Needed: a holder for the small stator of a tachogenerator and for a sensor board, behind the rear bearing of a servo motor. All depths run rearward from the end face of the bearing hub.

The hub's 40 mm bore centres the holder. A wave spring in that bore, 32 to 39 mm in diameter, pushes with 105 N and must be backed at 4 mm inside the face. Three M4 threads lie on a 43 mm radius, 120° apart. The stator stack is 61.95 mm in diameter and is glued in, from 13 to 24, with a notch for a 2.5 mm dowel in line with one of these threads at mid-travel; its winding reaches 8 mm past each end and out to radius 29. The board, 78 mm in diameter, lies at 35 on three M3 screws at radius 35, 120° apart, one of them opposite the notch. A 17 mm shaft passes through.

The whole must turn by 5° either way for timing and then clamp. About 100 °C. 5,000 a year.

Stack and board must keep their angle to each other while both are trimmed, so one part holds both. It is a cup, die cast in A380, with the pilot, the stack's bore and the end faces turned.

A pilot 4 mm long and 39.96 in diameter enters the hub's bore. It centres the cup and its end backs the wave spring. Its 32 mm hole is as wide as the spring's inside and clears the shaft.

The stack slides into a 62 mm bore and stops on a shoulder at 13. Below that the cup is 60 mm wide, which leaves about 1 mm around the winding, and the 3 mm floor stays 2 mm clear of it. The wall runs on to 35, so the board sits 3 mm beyond the winding. Three bosses on the wall take its screws.

Three ears carry arc slots, which give the 5° each way. A dowel hole through the wall, 3 mm short of the stack's rear end, guides the stack over its last 9 mm.

CAD program (CadQuery, mm):

```python
"""Tacho carrier."""

from math import cos, radians, sin, tan
import cadquery as cq

BODY = 113
HOUSING_AT, HOUSING_LENGTH = 47, 207
REAR_AT = HOUSING_AT + HOUSING_LENGTH
STOCK = 0.5  # on cast faces that are machined
CLEARANCE = {3: 3.4, 4: 4.5, 5: 5.5}
TAP_DRILL = {2.5: 2.05, 3: 2.5, 4: 3.3, 5: 4.2, 6: 5, 8: 6.8}
REAR_BEARING_OUTSIDE = 40
TACHO_OUTSIDE, TACHO_LENGTH, TACHO_AT = 62, 11, 280
DOWEL, DOWEL_LONG, DOWEL_STANDS = 2.5, 6, 1.2  # ISO 2338 m6; stands: how far into the bore
NOTCH_ANGLE = 270
DOWEL_TIGHT = 0.02
CORE_DRAFT = 1
BOSS_DRAFT = 2
REAR_HUB_SPAN = (-6, 13)
CAP_DRAFT = 4
CARRIER_AT = REAR_AT + REAR_HUB_SPAN[1]
CARRIER, CARRIER_LONG, CARRIER_FLOOR, CARRIER_HOLE, CARRIER_ROOM, CARRIER_PILOT = 67, 35, 3, 32, 60, 4
EAR_RADIUS = 43
EAR_ANGLE = 30
EAR_WIDE = 10
EAR_ARC = 14
TIMING_ARC = 10
BOARD_RADIUS = 35
BOARD_ANGLE = 90
BOARD_BOSS = 6.5
M3_TAP_DEEP = 7.5
M3_DRILL_DEEP = 9.5


def lean(height, angle):
    return height * tan(radians(angle))


def polar(radius, angle):
    return radius * cos(radians(angle)), radius * sin(radians(angle))


def around(radius, first, count):
    return [polar(radius, first + 360 * k / count) for k in range(count)]


def turned(*points):
    """A closed outline of (radius, z) points, revolved about Z."""
    return cq.Workplane("XZ").polyline(points).close().revolve(360, (0, 0), (0, 1))


def pin(tip, tip_z, root_z, draft=BOSS_DRAFT):
    """A round boss or core pin that widens from its tip to its root."""
    return turned((0, tip_z), (tip / 2, tip_z), (tip / 2 + lean(abs(root_z - tip_z), draft), root_z), (0, root_z))


def tapped(size, tap_deep, drill_deep):
    """A blind tapped hole, from z = 0 downward, ending in the drill's point."""
    core = TAP_DRILL[size] / 2
    return turned((0, 0), (size / 2, 0), (size / 2, -tap_deep), (core, -tap_deep), (core, -drill_deep), (0, -drill_deep - lean(core, 31)))


BEYOND = BODY  # a radius clear of every piece


def dowel_hole(z):
    """The hole for the stack's dowel, which points outward."""
    return (
        cq.Workplane("YZ", origin=(TACHO_OUTSIDE / 2 - DOWEL_STANDS, 0, z))
        .circle((DOWEL - DOWEL_TIGHT) / 2)
        .extrude(DOWEL_LONG + 1)
        .rotate((0, 0, 0), (0, 0, 1), NOTCH_ANGLE)
    )


BOARD_SCREWS = around(BOARD_RADIUS, BOARD_ANGLE, 3)
TACHO_SHOULDER = TACHO_AT - CARRIER_AT
TACHO_DOWEL_AT = TACHO_SHOULDER + TACHO_LENGTH - 3
CARRIER_SPIGOT = [(REAR_BEARING_OUTSIDE / 2 - 0.32, -CARRIER_PILOT), (REAR_BEARING_OUTSIDE / 2 - 0.02, 0.3 - CARRIER_PILOT), (REAR_BEARING_OUTSIDE / 2 - 0.02, 0)]
CARRIER_BORE = [(TACHO_OUTSIDE / 2 + 0.3, CARRIER_LONG), (TACHO_OUTSIDE / 2, CARRIER_LONG - 0.3), (TACHO_OUTSIDE / 2, TACHO_SHOULDER)]


def arc_pad(wide, arc, root_z, tip_z):
    """A curved pad with round ends, centred on +x, that narrows from its root to its tip."""
    root = wide / 2
    tip = root - lean(tip_z - root_z, CAP_DRAFT)
    middle = (
        cq.Workplane("XZ")
        .polyline([(EAR_RADIUS - root, root_z), (EAR_RADIUS + root, root_z), (EAR_RADIUS + tip, tip_z), (EAR_RADIUS - tip, tip_z)])
        .close()
        .revolve(arc, (0, 0), (0, 1))
        .rotate((0, 0, 0), (0, 0, 1), -arc / 2)
    )
    end = (
        cq.Workplane("XZ", origin=(EAR_RADIUS, 0, 0))
        .polyline([(0, root_z), (root, root_z), (tip, tip_z), (0, tip_z)])
        .close()
        .revolve(180, (0, 0), (0, 1))
        .rotate((0, 0, 0), (0, 0, 1), arc / 2)
    )
    return middle.union(end).union(end.mirror("XZ"))


def cast_tacho_carrier():
    """Die casting, parted at the face that bears on the bearing hub."""
    top, tip = CARRIER_LONG + STOCK, -CARRIER_PILOT - STOCK
    bore = TACHO_OUTSIDE / 2 - 0.3
    body = pin(CARRIER, top, -STOCK, CORE_DRAFT)
    for x, y in BOARD_SCREWS:
        body = body.union(pin(BOARD_BOSS, top, -STOCK, CORE_DRAFT).translate((x, y, 0)))

    reach = EAR_RADIUS * sin(radians(EAR_ARC / 2)) + EAR_WIDE / 2
    outline = cq.Sketch().rect(20, 2 * reach).vertices().fillet(EAR_WIDE / 2).reset()
    ear = (
        cq.Workplane("XY", origin=(EAR_RADIUS + EAR_WIDE / 2 - 10, 0, -STOCK))
        .placeSketch(outline)
        .extrude(CARRIER_FLOOR + STOCK, taper=CAP_DRAFT)
    )
    slot = arc_pad(CLEARANCE[4] + 0.6, TIMING_ARC, -STOCK, CARRIER_FLOOR)
    for k in range(3):
        angle = EAR_ANGLE + 120 * k
        body = body.union(ear.rotate((0, 0, 0), (0, 0, 1), angle))
        body = body.cut(slot.rotate((0, 0, 0), (0, 0, 1), angle))

    body = body.union(pin(REAR_BEARING_OUTSIDE + 1.6 * STOCK, tip, -STOCK))
    room = turned(
        (0, tip), (CARRIER_HOLE / 2, tip), (CARRIER_HOLE / 2 + 0.4, CARRIER_FLOOR), (CARRIER_ROOM / 2 - 0.3, CARRIER_FLOOR),
        (CARRIER_ROOM / 2, TACHO_SHOULDER + STOCK), (bore - 0.45, TACHO_SHOULDER + STOCK), (bore, top), (0, top),
    )
    room = room.edges(cq.selectors.RadiusNthSelector(2)).fillet(1)
    return body.cut(room)


carrier = (
    cast_tacho_carrier()
    .cut(turned((0, -CARRIER_PILOT - 1), (0, -CARRIER_PILOT), *CARRIER_SPIGOT, (BEYOND, 0), (BEYOND, -CARRIER_PILOT - 1)))
    .cut(turned((0, CARRIER_LONG + 1), (BEYOND, CARRIER_LONG + 1), (BEYOND, CARRIER_LONG), *CARRIER_BORE, (0, TACHO_SHOULDER)))
)
for x, y in BOARD_SCREWS:
    carrier = carrier.cut(tapped(3, M3_TAP_DEEP, M3_DRILL_DEEP).translate((x, y, CARRIER_LONG)))
carrier = carrier.cut(dowel_hole(TACHO_DOWEL_AT))

result = carrier
```
